- Closes the round opening in the elbow end of a robot's lower arm, behind which lie the joint's screws and cables.
- Datum: the hub's flat face, 125.2 mm across, in cast aluminium.
- Opening: 102 mm bore, 7 mm deep, with a 0.5 mm lead-in; behind it the hub is hollow.
- Two notches in that face, opposite each other, 12 mm wide and 2.5 mm deep, run from radius 54 to the edge, for a lever.
- It comes off only for service and has to go back on.
- No screws should show; wash-down from outside; no working load.
- 400 a year.

Without visible screws the cap has to hold by its own fit, so it is pressed in. It is turned from 6061, which expands with the cast hub and keeps the fit when the arm warms up.

The spigot is 102.09 mm across and 6 mm long, so it stops 1 mm short of the bore's floor and the rim seats on the hub's face. It is a ring only 4 mm thick. Even if it took all the 0.09 mm itself, the stress would be 0.09 / 102 × 69,000 = 61 MPa, well within the alloy's elastic range, so the cap can be pressed in again. The fit alone is no sure seal against wash-down, so a thin bead of liquid gasket goes round the mouth of the bore each time.

The rim is 125 mm across and 7 mm thick. It reaches 8.5 mm over each notch, which gives a lever its hold. The middle is turned down to a 4 mm plate. Its outer face lies 1 mm below the rim.

CAD program (OpenSCAD, mm):

```openscad
// Elbow cap.

$fn = 360;

ELBOW_HUB_R = 64;
ELBOW_CAP_SEAT = 102;
CAP_SPIGOT = 6;
CAP_T = 7;
CAP_PRESS = 0.09;

// seat and field are diameters; edge is the chamfer of the outer rim
module cap_profile(r, seat, field, edge) {
    spigot_r = (seat + CAP_PRESS) / 2;
    rim_r = r - 1.5;
    lead_in = 1;

    polygon([
        [0, 2],
        [seat / 2 - 4, 2],
        [seat / 2 - 4, -CAP_SPIGOT],
        [spigot_r - lead_in, -CAP_SPIGOT],
        [spigot_r, -CAP_SPIGOT + lead_in],
        [spigot_r, 0],
        [rim_r, 0],
        [rim_r, CAP_T - edge],
        [rim_r - edge, CAP_T],
        [field / 2, CAP_T],
        [field / 2 - 1, CAP_T - 1],
        [0, CAP_T - 1]
    ]);
}

rotate_extrude()
    cap_profile(ELBOW_HUB_R, ELBOW_CAP_SEAT, 112, 3);
```
